- Floor of a console's electrics cabinet, and foot of its lifting column. Datum: column axis; x right, y back.
- Below: 50 mm square cross tubes, centred at y ±75.
- Column: 110 mm square foot, M8 at (±33, ±33); 370 N m forwards.
- Computer, 4.8 kg: M4 threads in its base at x -245 and -105, y ±30.
- M4 screws from above: supply (72 and 288, 138); lift controller (127 and 273, 0); earth bar (87 and 193, 72); terminal box (214 and 290, 70); fuses (117 and 203, -66); relay (229 and 295, -66); cable post (±18, 143); earth (300, 18).
- Pedal leads come up at (88, -20) through a grommet for a 30 mm hole.
- Room: legs at x ±315; rear panel at y 184; ahead of y -98, tray cheeks at x ±286 when the tray is lifted; front panel's edge at y -146.
- Cooling air enters from below.
- 30 a year.

The column's moment decides the thickness. The foot pivots on its front edge, so the two rear bolts pull 370 / 0.088 = 4,200 N, only 17 mm from the rear tube's edge. Over a strip 150 mm wide, 5 mm of mild steel then sees about 115 MPa. Steel also welds to the tubes, and 5 mm is enough for M4 threads, so the small units need no nuts.

The plate is laser cut from one flat sheet, then drilled and tapped. The main field is 624 x 276 mm. A narrower lip, 564 mm wide, runs forward between the tray's cheeks to y -136 and closes the cabinet over the tray.

Air comes in through 15 slots behind the rear tube and seven in the lip. Three windows, under the computer, the supply and the lift controller, cool their undersides and save weight.

The model, in build123d:

```python
"""Floor plate."""

import math
from build123d import *

ADD = Mode.ADD
CUT = Mode.SUBTRACT
SIDES = (-1, 1)  # left, right
XY = Plane.XY
CLEAR = {2.2: 2.5, 2.5: 2.9, 2.9: 3.2, 3: 3.4, 4: 4.5, 5: 5.5, 6: 6.6, 8: 9, 12: 13}  # clearance holes


def sin(degrees):
    return math.sin(math.radians(degrees))


def tan(degrees):
    return math.tan(math.radians(degrees))


def grid(us, vs):
    return [(u, v) for u in us for v in vs]


LEG_LOW = 110
SOLE_T = 3
BEAM = 50
FLOOR_T, FLOOR_HALF, FLOOR_Y = 5, 312, (-98, 178)
FLOOR_LIP = (282, -136)  # closes the cabinet over the tray
BEAM_LOW = LEG_LOW + SOLE_T
FLOOR_LOW = BEAM_LOW + BEAM
FLOOR_TOP = FLOOR_LOW + FLOOR_T
COLUMN_BOLTS = grid((-33, 33), (-33, 33))
CHAIN_H = 18
CHAIN_R = 38
CHAIN_Y = 116
CHAIN_FACES = [CHAIN_Y + s * CHAIN_R + CHAIN_H / 2 for s in SIDES]  # y of the faces that its ends are screwed to
CHAIN_POST_SCREWS = grid((-18, 18), (CHAIN_FACES[1] - 20,))
COMPUTER = (-175, -15)
COMPUTER_SCREWS = grid((COMPUTER[0] - 70, COMPUTER[0] + 70), (-30, 30))
SUPPLY, SUPPLY_SIZE, LIFT_BOX, LIFT_BOX_SIZE = (180, 138), (200, 64, 40), (200, 0), (130, 64, 40)
SUPPLY_SCREWS = grid((SUPPLY[0] - SUPPLY_SIZE[0] / 2 - 8, SUPPLY[0] + SUPPLY_SIZE[0] / 2 + 8), (SUPPLY[1],))
LIFT_BOX_SCREWS = grid((LIFT_BOX[0] - LIFT_BOX_SIZE[0] / 2 - 8, LIFT_BOX[0] + LIFT_BOX_SIZE[0] / 2 + 8), (LIFT_BOX[1],))
EARTH_POINT = (300, 18)
EARTH_BAR = (140, 72)
EARTH_BAR_SIZE = (90, 24, 12)
TERMINALS = (252, 70)
TERMINALS_SIZE = (60, 44, 36)
MAINS_SCREWS = [(x + s * (size[0] / 2 + 8), y) for (x, y), size in ((EARTH_BAR, EARTH_BAR_SIZE), (TERMINALS, TERMINALS_SIZE)) for s in SIDES]
FUSES, FUSES_SIZE, RELAY, RELAY_SIZE = (160, -66), (70, 40, 30), (262, -66), (50, 40, 45)
STOP_SCREWS = [(x + s * (size[0] / 2 + 8), y) for (x, y), size in ((FUSES, FUSES_SIZE), (RELAY, RELAY_SIZE)) for s in SIDES]
FLOOR_WAY = (88, -20)
FLOOR_WAY_D = 30


def outline(points, plane=XY):
    """A polygon; a third number rounds that corner."""
    corners, edges = [], []
    for before, here, after in zip([points[-1], *points], points, [*points[1:], points[0]]):
        p, radius = Vector(*here[:2]), here[2] if len(here) > 2 else 0
        a, b = (Vector(*before[:2]) - p).normalized(), (Vector(*after[:2]) - p).normalized()
        half = a.get_angle(b) / 2
        reach = radius / tan(half)
        corners.append((p + a * reach, p + (a + b).normalized() * (radius / sin(half) - radius), p + b * reach) if radius else (p, None, p))
    for (start, middle, end), following in zip(corners, [*corners[1:], corners[0]]):
        if middle is not None:
            edges.append(Edge.make_three_point_arc(start, middle, end))
        if (end - following[0]).length > 1e-6:
            edges.append(Edge.make_line(end, following[0]))
    return plane.from_local_coords(Face(Wire(edges)))


def both_sides(half):
    """The right half of an outline and its mirror image."""
    return [*half, *((-p[0], *p[1:]) for p in reversed(half) if p[0])]


def oblong(u0, u1, v0, v1, radius=0):
    return [(u0, v0, radius), (u1, v0, radius), (u1, v1, radius), (u0, v1, radius)]


def prism(points, plane, start, end, mode=ADD):
    """An outline extruded between two levels of its plane."""
    extrude(outline(points, plane.offset(start)), end - start, dir=plane.z_dir, mode=mode)


def block(x0, x1, y0, y1, z0, z1, radius=0, mode=ADD):
    prism(oblong(x0, x1, y0, y1, radius), XY, z0, z1, mode)


def bosses(places, plane, diameter, start, end, mode=ADD):
    """Round bosses between two levels of a plane."""
    with BuildSketch(plane.offset(start)) as circles:
        with Locations(*places):
            Circle(diameter / 2)
    extrude(circles.sketch, end - start, dir=plane.z_dir, mode=mode)


def holes(places, plane, diameter, start, end):
    bosses(places, plane, diameter, start, end, CUT)


def slots(rows, plane, start, end):
    """Round-ended slots (u, v, length along u, length along v)."""
    with BuildSketch(plane.offset(start)) as sketch:
        for u, v, wide, high in rows:
            with Locations((u, v)):
                SlotOverall(max(wide, high), min(wide, high), rotation=90 * (high > wide))
    extrude(sketch.sketch, end - start, dir=plane.z_dir, mode=CUT)


with BuildPart() as floor:
    prism(both_sides([(*FLOOR_LIP, 4), (FLOOR_LIP[0], FLOOR_Y[0], 4), (FLOOR_HALF, FLOOR_Y[0], 4), (FLOOR_HALF, FLOOR_Y[1], 4)]), XY, FLOOR_LOW, FLOOR_TOP)
    holes(COLUMN_BOLTS, XY, CLEAR[8], FLOOR_LOW, FLOOR_TOP)
    holes(COMPUTER_SCREWS, XY, CLEAR[4], FLOOR_LOW, FLOOR_TOP)
    holes([*SUPPLY_SCREWS, *LIFT_BOX_SCREWS, *MAINS_SCREWS, *STOP_SCREWS, *CHAIN_POST_SCREWS, EARTH_POINT], XY, 4, FLOOR_LOW, FLOOR_TOP)  # M4
    holes([FLOOR_WAY], XY, FLOOR_WAY_D, FLOOR_LOW, FLOOR_TOP)
    slots([*((x, 142, 10, 50) for x in range(-292, -38, 18)), *((x, -118, 60, 10) for x in range(-225, 226, 75))], XY, FLOOR_LOW, FLOOR_TOP)  # cooling air comes in from below
    for (x, y), (wide, deep) in (((COMPUTER[0], 0), (116, 92)), (SUPPLY, (176, 48)), (LIFT_BOX, (106, 48))):  # it cools the bottoms of these cases too
        block(x - wide / 2, x + wide / 2, y - deep / 2, y + deep / 2, FLOOR_LOW, FLOOR_TOP, 10, CUT)

result = floor.part
```
